One nozzle bracket on our spraying drone must hang crosswise, further inboard than the arm's fixing pads. We need an adapter between pads and bracket. Datum: the rotor's axis, x outward along the arm, y across; the pads face down at one level.

The pads have four M3 threads, 7.5 mm deep, at x = -36 and 0, y = ±10. The bracket's foot hangs below the adapter, centred on x = -60. It is 30 mm along the arm, 66 mm across and 4.5 mm thick, with four 3.4 mm holes at x = -70 and -50, y = ±18. Its screws go in from below, and so do those into the pads.

The bracket weighs about 0.4 kg, so a hard landing at three times weight loads it with 12 N. Spray drips on everything here. Only 400 a year are wanted.

The two hole patterns are the same rectangle turned by 90 degrees and set 42 mm apart, so a flat plate with both patterns does the job. At 400 a year it doesn't earn a mould or die: I laser-cut it from 6061-T6, drill and tap it, tumble it and anodise it.

The outline follows the two neighbours. It is 66 mm wide over the foot and narrows to 30 mm at the pads. The pad screws' heads sit about 6 mm clear of the foot's edge.

With 12 N on it, strength doesn't set the thickness; the threads do. An M3 × 10 screw through the 4.5 mm foot reaches 5.5 mm into the plate. At 8 mm thick, the plate holds all of that in tapped metal, so no nuts are needed above. M3 × 14 screws then reach 6 mm into the pads.

The part in build123d (millimetres):

```python
"""Stem plate."""

import math
from collections import namedtuple
from build123d import *

SIDES = (-1, 1)
UP = Vector(0, 0, 1)
STANDING = (Align.CENTER, Align.CENTER, Align.MIN)
CLEAR = {3: 3.4, 4: 4.5, 5: 5.3, 6: 6.2}
Bore = namedtuple("Bore", "at along d depth tapped pitch reamed pointed", defaults=(0, None, False, False))
STEM_X = -18
STEM_SCREWS = [(a * 18, b * 10) for a in SIDES for b in SIDES]
CENTRE_STEM_X, STEM_PLATE_T = -60, 8


def tan(degrees):
    return math.tan(math.radians(degrees))


def outline(points, plane=Plane.XY, radius=0):
    """A polygon with rounded corners: one radius, or one for each corner."""
    radii = radius if isinstance(radius, list) else [radius] * len(points)
    clockwise = sum(a[0] * b[1] - a[1] * b[0] for a, b in zip(points, points[1:] + points[:1])) < 0
    with BuildSketch(plane) as sketch:
        Polygon(*(points[::-1] if clockwise else points), align=None)
        for point, r in zip(points, radii):
            if r:
                fillet(sketch.vertices().sort_by_distance((*point, 0))[0], r)
    return sketch.sketch


def rod(at, along, d, length, draft=0, mode=Mode.ADD):
    """A round boss or pocket, which narrows along its way by the draft angle."""
    with Locations(Plane(at, z_dir=along)):
        if draft:
            Cone(d / 2, d / 2 - length * tan(draft), length, align=STANDING, mode=mode)
        else:
            Cylinder(d / 2, length, align=STANDING, mode=mode)


def drill(bores):
    for bore in bores:
        rod(bore.at, bore.along, bore.d, bore.depth, mode=Mode.SUBTRACT)
        if bore.pointed:
            rod(Vector(bore.at) + bore.along * bore.depth, bore.along, bore.d, bore.d / 4, 59, Mode.SUBTRACT)


STEM_PLATE_HOLES = [Bore((CENTRE_STEM_X + y, x, 0), UP, 3, STEM_PLATE_T, STEM_PLATE_T) for x, y in STEM_SCREWS]
STEM_PLATE_HOLES += [Bore((STEM_X + x, y, 0), UP, CLEAR[3], STEM_PLATE_T) for x, y in STEM_SCREWS]

start, end = CENTRE_STEM_X - 16, STEM_X + 24
edge = [(start, 33), (start + 32, 33), (start + 50, 15), (end, 15)]
with BuildPart() as offset_plate:
    extrude(outline(edge + [(x, -y) for x, y in reversed(edge)], radius=5), STEM_PLATE_T)
    drill(STEM_PLATE_HOLES)

result = offset_plate.part
```
